Contractors unfold a drone's arms by hand, often with wet gloves. This part slides along the arm and locks the hinge rigidly.

Positions are measured along the arm from the hinge pin.
- The hinge's collar, wider than the thread, ends at 8 mm; the part must not reach it.
- The closed hinge forms a round nose. Its external thread is 43 x 4 mm, three turns from 13 mm on, on a core 39.2 mm across.
- Behind the thread the nose tapers from 39.2 mm at 33 mm to 37.2 mm at 48 mm. It is split lengthwise and must be squeezed shut.
- A 34 mm cylinder follows up to 66 mm, then the arm's tube, 30 mm across.
- Unlocked, the part waits on the tube, which is free up to 228 mm.
- The arm bends the hinge with up to 38 N m.
- Wear must not bring play; about 3 N m of hand torque has to do.
- Our moulds have no unscrewing cores. 4,000 a year.

The nose is split, so the sleeve must pull along and squeeze at once. Thread and cone do both. The inner cone has the nose's slope of 1 in 15. When the cones touch, the sleeve still has 4 mm of travel before its inner lip meets the socket's end. That is one turn, or 0.27 mm on the radius, for squeezing and wear.

It is moulded in glass-filled nylon with a plain mouth, and the lathe then cuts the 43 x 4 thread over 19 mm. A 3 mm wall remains outside the thread, about 2 mm under the grip's flutes. The sleeve is 60 mm long, so it covers the joint from thread to tube and still parks on the free tube. The rear bore of 30.3 mm guides it there.

For wet gloves the outside is 49 mm across with 28 shallow flutes, drafted so that they leave the mould.

The model, in CadQuery:

```python
"""Lock sleeve. z runs outward along the arm from the sleeve's mouth, which lies 12.5 mm from the hinge pin when the cones touch.
The thread is drawn as a plain bore of its major diameter; threaded = False gives the sleeve as moulded."""

import cadquery as cq

TUBE_D = 30
DRAFT = 1
TONGUE_R = 17
SOCKET_LENGTH = 66
NOSE_R, NOSE_TIP_R, CONE_FROM, NOSE_LENGTH = 19.6, 18.6, 33, 48
THREAD_D = 43
SLEEVE_FROM, SLEEVE_LENGTH, SLEEVE_R, SLEEVE_THREAD, FLUTES = 12.5, 60, 24.5, 19, 28
TAKE_UP = 4  # travel left when the cones touch: it squeezes the split nose shut

threaded = True

lip, slope = SOCKET_LENGTH + TAKE_UP - SLEEVE_FROM, (NOSE_R - NOSE_TIP_R) / (NOSE_LENGTH - CONE_FROM)
cone = [(NOSE_R - slope * (x - CONE_FROM), x - SLEEVE_FROM) for x in (NOSE_LENGTH + TAKE_UP, SLEEVE_FROM + SLEEVE_THREAD)]
mouth = [(THREAD_D / 2, SLEEVE_THREAD), (THREAD_D / 2, 0.6)] if threaded else [(NOSE_R + 0.35, 1.8)]
sleeve = (
    cq.Workplane("XZ")
    .polyline([(THREAD_D / 2 + 0.6, 0), (SLEEVE_R, 0), (SLEEVE_R - 0.7, 41), (21.4, 47), (20.4, 58), (19, SLEEVE_LENGTH), (TUBE_D / 2 + 0.15, SLEEVE_LENGTH), (TUBE_D / 2 + 0.15, lip),
               (TONGUE_R + 0.2, lip), *cone, *mouth])
    .close()
    .revolve(360, (0, 0, 0), (0, 1, 0))
)

flute = (
    cq.Solid.makeCone(1.5, 1.7, 44)
    .rotate(cq.Vector(0, 0, 0), cq.Vector(0, 1, 0), -DRAFT)
    .translate(cq.Vector(0, 0, 4))
)
sleeve = (
    sleeve.copyWorkplane(cq.Workplane("XY"))
    .polarArray(SLEEVE_R + 0.8, 0, 360, FLUTES)
    .cutEach(lambda loc: flute.moved(loc))
)

result = sleeve
```
